Twelve ballast plates hang on a lifting machine's column, six on each side, and two of these parts carry them all; the rear one takes about three quarters of the weight. The column is 96 mm wide with 30.5 mm holes. Each plate is 30 mm thick, weighs 26 kg and has 31 mm holes, so the stack measures 456 mm from face to face. A 40 mm cap, 10 mm thick, closes each end and must clamp the plates so that they don't rattle. The caps come with M12 x 35 countersunk screws. The machine drives over rough ground in the rain. Yearly need: 400.

Each end of the rear bar carries three quarters of six plates, 117 kg, centred 90 mm out from the column. That is 1,150 N × 90 mm = 103 N m, or 39 MPa in a 30 mm bar. Even several times that over a bump suits mild steel, so I use bright S235 bar. Its drawn surface already fits the holes, and only the ends need work: faced, chamfered by 1 mm and tapped. Zinc plating keeps the rain off.

The length is what matters. The bar is 446 mm long, 5 mm short of the stack at each end. The caps therefore land on the plates and not on the bar, and the screws draw the stack tight even if the plates come out a little thin.

The M12 threads are 26 mm deep. The screws enter about 20 mm, so they can't bottom before they clamp.

The model, in FreeCAD:

```python
"""Weight bar."""

import FreeCAD as App
import Part
from FreeCAD import Vector

PITCH = {3: 0.5, 4: 0.7, 5: 0.8, 6: 1, 8: 1.25, 10: 1.5, 12: 1.75, 16: 2, 24: 3}
COLUMN_HALF = 48
WEIGHT, WEIGHTS, WEIGHT_BAR = 30, 6, 30
WEIGHT_HALF = COLUMN_HALF + WEIGHTS * WEIGHT
WEIGHT_DRAW = 5


def through(part, d, start, way, length):
    return part.cut(Part.makeCylinder(d / 2, length, start, way))


def drilled(part, d, start, way, depth):
    """A blind hole of that full depth, with the drill's point."""
    part = through(part, d, start, way, depth)
    return part.cut(Part.makeCone(d / 2, 0, 0.3 * d, start + way * depth, way))


def tapped(part, d, start, way, length):
    part = through(part, d, start, way, length)
    return drilled(part, round(d - PITCH[d] + 0.001, 1), start, way, length + 3 * PITCH[d])


def tie_bar(d, half):
    """A bar with an M12 hole in each end."""
    part = Part.makeCylinder(d / 2, 2 * half, Vector(0, 0, -half))
    part = part.makeChamfer(1, [e for e in part.Edges if isinstance(e.Curve, Part.Circle)])
    for s in (-1, 1):
        part = tapped(part, 12, Vector(0, 0, s * half), Vector(0, 0, -s), 26)
    return part


def make_weight_bar():
    return tie_bar(WEIGHT_BAR, WEIGHT_HALF - WEIGHT_DRAW)


result = make_weight_bar()
Part.show(result)
```
